A spraying drone's tank is a hollow HDPE moulding with a 3 mm wall, too thin to hold a thread. Two ports in its floor each need a threaded boss, joined for good and tight. Heights are from the floor's outer face, down being negative.

1. The floor has a 22 mm hole. The second port is 36 mm away, centre to centre.
2. The outlet cock and the level switch both have M16 x 1.5 threads, 12 mm long. The cock's sealing shoulder is 26 mm across.
3. An O-ring, 16 mm bore and 1.5 mm cord, seals under the shoulder.
4. No part of the boss may stand above the tank's inner floor, or liquid stays behind.
5. Crop chemicals wet it all the time.

2,000 a year are wanted.

Only HDPE welds properly to an HDPE tank, and it stands the chemicals as well as the tank does. The boss is round and joined round a hole, so spin welding suits it, and turning from rod gives its shape without a mould.

A 34 mm flange, 3 mm thick, lies against the floor. Round the 22 mm hole it offers 528 mm² to the weld, and it still clears the next boss by 2 mm. The weld melts away about 0.5 mm between flange and floor, and the boss rises by as much. A pilot as long as the wall is thick, 3 mm, would then end 0.5 mm above the inner floor and hold back liquid. So the pilot is 2 mm long, and once welded it ends 0.5 mm below the inner floor. If it were as wide as its hole, it couldn't spin freely there, so it is 21.6 mm across, which leaves 0.2 mm of play all round.

Below the flange the body is 26 mm across, to match the cock's shoulder, and reaches down to -10 mm, or -9.5 mm once welded. With the pilot that makes 12 mm in all, so a 12 mm thread goes fully home without standing into the tank.

The recess for the O-ring is 20 mm across and 1.2 mm deep. It squeezes the 1.5 mm cord by a fifth.

CAD program (CadQuery, mm):

```python
"""Tank boss. Spin-welded into the sump, tapped M16 x 1.5 and sealed by an O-ring"""

import cadquery as cq

TANK_WALL = 3
BOSS_D = 34
BOSS_PILOT = 22  # the hole in the tank's floor
BOSS_PILOT_L = TANK_WALL - 1  # the weld lifts it by 0.5, and it ends 0.5 below the inner floor
BOSS_PILOT_PLAY = 0.2  # all round, so that the boss can spin in the hole
BOSS_H = 10
BOSS_THREAD = 16
GLAND_D, GLAND_DEPTH = 20, 1.2  # for the O-ring 16 x 1.5

BOSS_OUTSIDE = [(GLAND_D / 2 + 3, -BOSS_H), (GLAND_D / 2 + 3, -3), (BOSS_D / 2, -3), (BOSS_D / 2, 0),
                (BOSS_PILOT / 2 - BOSS_PILOT_PLAY, 0), (BOSS_PILOT / 2 - BOSS_PILOT_PLAY, BOSS_PILOT_L)]
BOSS_INSIDE = [(GLAND_D / 2, -BOSS_H), (GLAND_D / 2, GLAND_DEPTH - BOSS_H), (BOSS_THREAD / 2, GLAND_DEPTH - BOSS_H), (BOSS_THREAD / 2, BOSS_PILOT_L)]

result = (
    cq.Workplane("XZ")
    .polyline(BOSS_OUTSIDE + BOSS_INSIDE[::-1])
    .close()
    .revolve(360, (0, 0), (0, 1))
)
```
